A rocker circuit breaker has to sit recessed behind a panel window, so that nobody knocks it off. Your part carries it, and it must also stop fingers and tools from getting past the breaker to its terminals, which are at up to 200 V AC.

The window is 57 mm wide and 44 mm high in a 2 mm panel. From its centre, the panel has M3 clearance holes at 40 mm pitch across and 60 mm up. The breaker's flange, 54 × 38 × 3 mm, must seat 16 mm behind the panel's front face. Its body, 36 × 26 mm, passes on to the rear. Its two M3 screws are 46 mm apart on the level centre line and go in from the front. The load is a finger's push. Yearly need: 300.

The safe shape is a pocket that is shut on every side except the window. I fold it from 1.5 mm aluminium 5052, laser-cut, since 300 a year don't repay a drawing tool.

The pocket is 57 × 44 mm inside, the same as the window, so no ledge shows. It is 14 mm deep, which with the 2 mm panel puts the breaker's seat at 16 mm. The upper and lower walls turn out into feet, 72 mm overall, which reach the panel's screws. The end walls fold up from the floor. The upright corners close to 0.2 mm seams without welding. At each corner of the floor a bend relief, 3 mm wide, stays open; it stops a finger or a screwdriver, but not a thin wire. Nor do the gaps at the panel: the end walls stop 0.4 mm short of it, and over their last 3 mm the seams widen beside the feet's bends, enough for a wire of about 1 mm.

The floor has a 36.4 × 26.4 mm opening, 0.2 mm clear of the body on each side. The sheet is too thin to tap well, so 4.2 mm holes take clinched M3 nuts for the panel screws and the breaker's screws.

The model, in FreeCAD:

```python
"""Breaker bracket. The origin is the window's centre on the panel's rear face; x runs across, y (here AFT) up and z to the front."""

import FreeCAD as App
import Part
from FreeCAD import Vector

EAST = Vector(1, 0, 0)
AFT = Vector(0, 1, 0)
PLAY = 0.2
T, THIN = 2, 1.5
SMALL_NUT_HOLE = 4.2
SEAM = 0.4
BREAKER_WINDOW, BREAKER_DEPTH, BREAKER_BODY, BREAKER_PITCH, BAY_PITCH = (57, 44), 16, (36, 26), 46, (40, 60)


def drill(shape, places, d, reach=6):
    return shape.cut([Part.makeCylinder(d / 2, reach, p) for p in places])


def window(shape, z, size, r):
    opening = block(size, z - T, z + T)
    corners = [e for e in opening.Edges if e.BoundBox.ZLength > T]
    return shape.cut(opening.makeFillet(r, corners))


def block(size, z0, z1, centre=(0, 0)):
    corner = Vector(centre[0] - size[0] / 2, centre[1] - size[1] / 2, z0)
    return Part.makeBox(size[0], size[1], z1 - z0, corner)


def folded(normal, points, width, t=T):
    """Sheet along a middle line, bent at an inside radius of one thickness."""
    ways = [(b - a).normalize() for a, b in zip(points, points[1:])]
    rims, starts, ends = [], [], []
    for side in (-t / 2, t / 2):
        rim = []
        here = points[0] + normal.cross(ways[0]) * side
        starts.append(here)
        for p, u, v in zip(points[1:-1], ways, ways[1:]):
            centre = p + (v - u) * (1.5 * t)
            r = 1.5 * t - side * u.cross(v).dot(normal)
            a, b = centre - v * r, centre + u * r
            middle = centre + (u - v).normalize() * r
            rim += [Part.LineSegment(here, a).toShape(), Part.Arc(a, middle, b).toShape()]
            here = b
        last = points[-1] + normal.cross(ways[-1]) * side
        rim.append(Part.LineSegment(here, last).toShape())
        ends.append(last)
        rims.append(rim)
    head, tail = Part.LineSegment(*starts).toShape(), Part.LineSegment(*ends).toShape()
    section = Part.Face(Part.Wire(rims[0] + [tail] + rims[1][::-1] + [head]))
    section.translate(normal * (-width / 2))
    return section.extrude(normal * width)


def hat(across, depth, overall, width, t=T):
    """A top hat with its feet on z = 0."""
    side, floor = (across - t) / 2, t / 2 - depth
    points = [(-overall / 2, -t / 2), (-side, -t / 2), (-side, floor), (side, floor), (side, -t / 2), (overall / 2, -t / 2)]
    return folded(EAST, [Vector(0, y, z) for y, z in points], width, t)


(w, h), t = BREAKER_WINDOW, THIN
depth, end = BREAKER_DEPTH - T + t, (w + t) / 2
floor, relief = t / 2 - depth, 2 * t + SEAM - depth

bracket = hat(h + 2 * t, depth, BAY_PITCH[1] + 12, w + 2 * t, t)
for x in (-end, end):
    bracket = bracket.cut(block((3 * t, 2 * h), -depth, relief, (x, 0)))
    bracket = bracket.fuse(block((t, h - SEAM), relief, -SEAM, (x, 0)))
points = [(-end, -SEAM), (-end, floor), (end, floor), (end, -SEAM)]
bracket = bracket.fuse(folded(AFT, [Vector(x, 0, z) for x, z in points], h - 2 * t, t)).removeSplitter()
bracket = window(bracket, T - BREAKER_DEPTH, [size + 2 * PLAY for size in BREAKER_BODY], 0.5)

bay_screws = [Vector(x * BAY_PITCH[0] / 2, y * BAY_PITCH[1] / 2, -t) for x in (-1, 1) for y in (-1, 1)]
breaker_screws = [Vector(x * BREAKER_PITCH / 2, 0, -depth) for x in (-1, 1)]
bracket = drill(bracket, bay_screws + breaker_screws, SMALL_NUT_HOLE)

result = bracket.removeSplitter()
Part.show(result)
```
